Lid for a servo motor's terminal box. Fitters take it off to wire the motor, often with the machine dirty and wet. Datum: the lid's underside, z up, centred on the box.

- Box rim at z −1.0, 89 x 86 outside; its opening is about 79 x 76, set 1 mm off centre toward +x and +y, less the screw bosses in the corners
- Foam gasket 1.5 thick in that 1.0 gap, with 7.4 mm holes round the screws
- M4 threads in the box at (±38.5, ±37); screw heads 7 across and 4 high, on serrated washers 8 across and 0.5 thick
- Nothing may stand above the lid
- It must match a black motor, and be earthed through its screws
- At most 20 mm high; IP65; 2000 a year

Screw heads must not stand proud, so the lid is 8 high with pockets 4.5 deep: 4 for the head and 0.5 for the washer. Each pocket widens from 8.2 at the floor to 9 at the top, so the washer drops in and the die's core comes out.

Under each screw a pad, 7 across and 1 high, lands on the box. It sets the gasket's squeeze and keeps the screw force off the foam.

Everything comes to size from the die in A380. A hollow 5 deep leaves a 3 mm top and saves about 70 g. It is centred, 6 mm in from the box's outside all round, so it stays within the box's opening, and it keeps clear of the four screws. At 91 x 88 the lid overhangs the rim by 1 mm all round, which covers the gasket's edge. The lid is painted black, but the pocket floors stay bare, so the serrated washers can carry the earth.

The model, in CadQuery:

```python
"""Lid."""

import math
import cadquery as cq

CLEARANCE = {3: 3.4, 4: 4.5, 5: 5.5}
SHALLOW_DRAFT = 1.5
GASKET_GAP = 1
BOX_W = 89
BOX_L = 86
BOX_R = 1.5
ENTRY_WALL = 6
LID_W, LID_L, LID_H = 91, 88, 8
LID_TOP, LID_PAD_D = 3, 7
LID_SCREW_X, LID_SCREW_Y, LID_SCREW_BORE, LID_SCREW_SINK = 38.5, 37, 9, 4.5
LID_BOSS_D = 12


def slope(degrees):
    return math.tan(math.radians(degrees))


def four(x, y, middle_y=0):
    return [(x, middle_y + y), (-x, middle_y + y), (-x, middle_y - y), (x, middle_y - y)]


def gasket_pad(d):
    """A drafted pad that hangs from z = 0 through a gasket's gap."""
    return cq.Solid.makeCone(
        d / 2, d / 2 - GASKET_GAP * slope(5), GASKET_GAP, dir=cq.Vector(0, 0, -1)
    )


LID_SCREWS = four(LID_SCREW_X, LID_SCREW_Y)


def box_room(inset=0):
    """The hollow's outline: 6 mm inside the box's outside all round, and clear of the screws' bosses by the inset."""
    return (
        cq.Sketch()
        .rect(BOX_W - 2 * ENTRY_WALL, BOX_L - 2 * ENTRY_WALL)
        .push(LID_SCREWS)
        .circle(LID_BOSS_D / 2 + inset, mode="s")
        .reset()
        .vertices()
        .fillet(2.5)
        .reset()
    )


seat = LID_H - LID_SCREW_SINK

outline = cq.Sketch().rect(LID_W, LID_L).vertices().fillet(BOX_R + 0.5).reset()
room = cq.Workplane("XY").placeSketch(box_room(inset=1)).extrude(LID_H - LID_TOP, taper=5)

pad = gasket_pad(LID_PAD_D)
pads = cq.Workplane("XY").pushPoints(LID_SCREWS).eachpoint(lambda loc: pad.moved(loc))

screw_hole = (
    cq.Workplane("XZ")
    .polyline(
        [
            (0, -GASKET_GAP),
            (CLEARANCE[4] / 2, -GASKET_GAP),
            (CLEARANCE[4] / 2 + 0.25, seat),
            (LID_SCREW_BORE / 2 - 0.4, seat),
            (LID_SCREW_BORE / 2, LID_H),
            (0, LID_H),
        ]
    )
    .close()
    .revolve(360, (0, 0, 0), (0, 1, 0))
    .val()
)
screw_holes = cq.Workplane("XY").pushPoints(LID_SCREWS).eachpoint(lambda loc: screw_hole.moved(loc))

lid = (
    cq.Workplane("XY")
    .placeSketch(outline)
    .extrude(LID_H, taper=SHALLOW_DRAFT + 0.5)
    .faces(">Z")
    .edges()
    .fillet(0.8)
    .cut(room)
    .faces("|Z")
    .faces(">Z[-2]")
    .edges()
    .fillet(1)
    .union(pads)
    .cut(screw_holes)
)

result = lid
```
